An air-bearing spindle has a bronze (CuSn12) thrust plate whose jets are fed from a ring-shaped gallery. The gallery is cut from the plate's outer face and is still open. This part closes it.

Measured from that face, about the spindle's axis:
- a recess between Ø106 and Ø126, 4 mm deep;
- below it the gallery, between Ø108 and Ø124, which leaves a ledge 1 mm wide on each side;
- a guard lies flat on the face from Ø120 outward, so nothing may stand proud.

The gallery normally holds air at 5.5 bar, and 6.2 bar if the regulator fails. The pressure pushes the part out of its recess. It must be airtight and must not distort the plate, whose other face is lapped. It is never taken out. 25 a year.

The pressure tries to lift the lid off, and there is no room for screw heads, so I make a plain ring and bond it in.

It is 4 mm thick, which brings it flush with the face when it sits on both ledges. Its diameters are 125.9 and 106.1 mm. That leaves 0.05 mm a side for adhesive, and no press fit to strain the lapped plate.

At 6.2 bar the push is at most π/4 × (125.9² − 106.1²) × 0.62 = 2,237 N. The two bonded walls, less their chamfers, give π × (125.9 + 106.1) × 3.4 = 2,478 mm², so the glue sees 0.9 MPa in shear.

CuSn12 matches the plate, so both grow alike and the bond isn't worked by temperature. The ring is turned on the end of a hollow bar, parted off and faced. All edges are broken by 0.3 mm, which helps it enter without scraping the adhesive off the walls.

CAD program (OpenSCAD, mm):

```openscad
// Gallery ring. The plate's outer face lies at z = 96, and z rises into the plate.

$fn = 240;

NOSE_Z = 96;
JET_CIRCLE = 116;
GALLERY_W = 8;
GALLERY_LID = 4;
GALLERY_SEAT = GALLERY_W + 2;

// A turned ring between two diameters, from z[0] to z[1], with its corners broken by edge.
module ring(outside, inside, z, edge = 0) {
    ro = outside / 2;
    ri = inside / 2;
    rotate_extrude()
        polygon([
            [ri + edge, z[0]],
            [ro - edge, z[0]],
            [ro, z[0] + edge],
            [ro, z[1] - edge],
            [ro - edge, z[1]],
            [ri + edge, z[1]],
            [ri, z[1] - edge],
            [ri, z[0] + edge]
        ]);
}

jets = JET_CIRCLE;
z = [NOSE_Z, NOSE_Z + GALLERY_LID];

ring(jets + GALLERY_SEAT - 0.1, jets - GALLERY_SEAT + 0.1, z, 0.3);
```
